- Leads cables, hoses and a laser fiber from the end of a cable chain up and forward into a tray on a moving gantry, and shields them on top and outside.
- Datum: centre of the chain's end; the lines leave it toward the rear.
- Chain socket: 120 mm wide, 60 high, reaching 42 mm to the rear. It is welded to this part. A separate bracket takes the chain's pull and lies 8 mm thick under the socket.
- Inner wall, already there: outer face 65 mm inboard, top edge 273 mm up. The lines pass through its window, 215 to 409 mm ahead and 214 to 267 mm up.
- No line may bend tighter than 100 mm.
- Nothing may stand more than 83 mm outboard.
- Load: its own weight and the lines' at 1 g.
- Yearly need: 300.

An inner wall exists, so only a roof and an outer wall are missing. One fold makes both from 1.9 mm DC01; the roof is then welded along the inner wall's top edge, and the whole is powder coated.

The roof is 129 mm wide, which puts the outer wall against the socket's side, 62 mm outboard. It runs from 420 mm ahead of the chain's end to 225 mm behind it. The lines rise about 185 mm behind the chain's end, and the 245 mm between chain and tray lets them turn twice at 100 mm radius.

The outer wall is deep only where it is needed. At the rear it drops 313 mm, to the underside of the towing bracket, and hides the socket. Toward the front it slopes up to 103 mm, since only the level run to the tray lies there. Rear and underside stay open, so lines can be laid in.

The model, in FreeCAD:

```python
"""Chain arm. x points outboard, y to the rear, z up; the brief's datum, the centre of the chain's end, lies at (1217, 705, 785.9)."""

import math
import FreeCAD as App
import Part
from FreeCAD import Vector

LEFT = Vector(-1, 0, 0)
REAR = Vector(0, 1, 0)
PAN = 1.9  # sheet gauge
BEND = 2  # inside radius
SIDE_X = 1150
SOCKET = (120, 60)
Y_TRAY_X = 1217
Y_TRAY_Z = (190, 275)
Y_CHAIN_Z = Y_TRAY_Z[0] + PAN + SOCKET[1] / 2
Y_CHAIN_R = 282
Y_CHAIN_MOVING = 705
ARM_Y, ARM_TOP = (285, 930), 1061


def folded(y, start, corner, end, t, radius):
    """The section at y of a sheet bent down: (x, z) corners of the outer face, with the metal to their right."""
    (x0, _), (x1, top), (_, bottom) = start, corner, end
    cx, cz = x1 - t - radius, top - t - radius
    a, b = Vector(x0, y, top), Vector(cx, y, top)
    c, d = Vector(x1, y, cz), Vector(x1, y, bottom)
    e, f = Vector(x1 - t, y, bottom), Vector(x1 - t, y, cz)
    g, h = Vector(cx, y, top - t), Vector(x0, y, top - t)
    centre = Vector(cx, y, cz)
    diagonal = Vector(math.sqrt(0.5), 0, math.sqrt(0.5))
    edges = [
        Part.LineSegment(a, b).toShape(),
        Part.Arc(b, centre + diagonal * (radius + t), c).toShape(),
        Part.LineSegment(c, d).toShape(),
        Part.LineSegment(d, e).toShape(),
        Part.LineSegment(e, f).toShape(),
        Part.Arc(f, centre + diagonal * radius, g).toShape(),
        Part.LineSegment(g, h).toShape(),
        Part.LineSegment(h, a).toShape(),
    ]
    return Part.Face(Part.Wire(edges))


def arm_side(x, top):
    """The arm stands on the Y chain's moving socket behind the gantry, and leads the lines forward to the X tray."""
    (front, rear), low = ARM_Y, Y_CHAIN_Z + 2 * Y_CHAIN_R - SOCKET[1] / 2 - 8
    corners = [(front, top), (front, 958), (560, 958), (Y_CHAIN_MOVING, low + 80), (Y_CHAIN_MOVING, low), (rear, low), (rear, top)]
    return Part.Face(Part.makePolygon([Vector(x, y, z) for y, z in corners + corners[:1]]))


outer = Y_TRAY_X + SOCKET[0] / 2 + PAN
flange = folded(ARM_Y[0], (SIDE_X, ARM_TOP), (outer, ARM_TOP), (outer, ARM_TOP - 20), PAN, BEND).extrude(REAR * (ARM_Y[1] - ARM_Y[0]))
side = arm_side(outer, ARM_TOP - 20).extrude(LEFT * PAN)
arm = flange.fuse(side).removeSplitter()

result = arm
Part.show(result)
```
